Two of the three waste tubes in a solvent bottle cap are soft PTFE, 3.175 mm outside. Each needs a small loose part that seals and grips it when a hollow screw is tightened by hand. Heights are from the port's flat floor.

- Port: 5.5 mm bore, with a 3.3 mm hole through the floor for the tube. The floor must be sealed.
- Screw: 0.907 mm pitch. Its tip has a hollow cone of 40 degrees, 4.4 mm across at the mouth and 3.36 mm at the throat, with a flat land outside it to 5.3 mm.
- The tip must come to a firm stop between 1.5 and 2.2 mm, so that further turning doesn't crush the tube.
- Tightening to 0.2 N m; the tube then bears a 10 N pull.
- Methanol and acetonitrile vapour; washing at 95 °C.
- The tube should come free when the screw is loosened.
- Yearly need: 10,000.

The part has two jobs, so it has two sections: a stiff base that seals on the floor and stops the screw, and a thin nose that closes on the tube. ETFE resists the solvents, flexes, and can be injection moulded.

The base is 5.1 mm across, which drops into the port with 0.2 mm a side, and 1.9 mm high, where the screw's land stops. The nose tapers from 4.4 to 4.2 mm and ends at 2.82 mm. The cone first touches it with the screw's tip at 2.55 mm, so it closes over 0.65 mm of travel, about 0.7 of a turn. That takes the nose's tip from 4.2 to about 3.7 mm.

The bore is 3.25 mm, a close slide for the tube, with a small lead-in at the nose. A flat 0.25 mm deep on the base's side holds the gate, so its scar touches neither seal nor the port's wall. The grip, its release, and the base at 0.2 N m need testing on real tube.

The part in build123d (millimetres):

```python
"""Large ferrule."""

from math import radians, tan
from build123d import *

CONE_D = 4.4
CONE_ANGLE = 40
FERRULE_D, TOUCH_H = 5.1, 2.55  # the base, and the height of the screw's tip over the port's floor when it meets the nose
NOSE_ROOT_D, NOSE_TIP_D = 4.4, 4.2
GATE_FLAT = 0.25  # keeps the gate's scar off the port's wall
FERRULE_LEAD_D, FERRULE_LEAD_ANGLE = 3.4, 120
LARGE = {"bore": 3.25, "travel": 0.65}  # for tube of 3.2 (1/8 inch)


def slope(angle):
    return tan(radians(angle))


def make_ferrule(bore, travel):
    base_h = TOUCH_H - travel
    height = TOUCH_H + (CONE_D - NOSE_TIP_D) / 2 / slope(CONE_ANGLE / 2)
    with BuildPart() as ferrule:
        # Base and nose, the bore with its lead-in for the tube, and the flat
        with BuildSketch(Plane.XZ):
            Polygon((0, 0), (FERRULE_D / 2, 0), (FERRULE_D / 2, base_h), (NOSE_ROOT_D / 2, base_h),
                    (NOSE_TIP_D / 2, height), (0, height), align=None)
        revolve(axis=Axis.Z)
        with Locations((0, 0, height)):
            CounterSinkHole(bore / 2, FERRULE_LEAD_D / 2, height, FERRULE_LEAD_ANGLE)
        split(bisect_by=Plane.XZ.offset(GATE_FLAT - FERRULE_D / 2))
    return ferrule.part


result = make_ferrule(**LARGE)
```
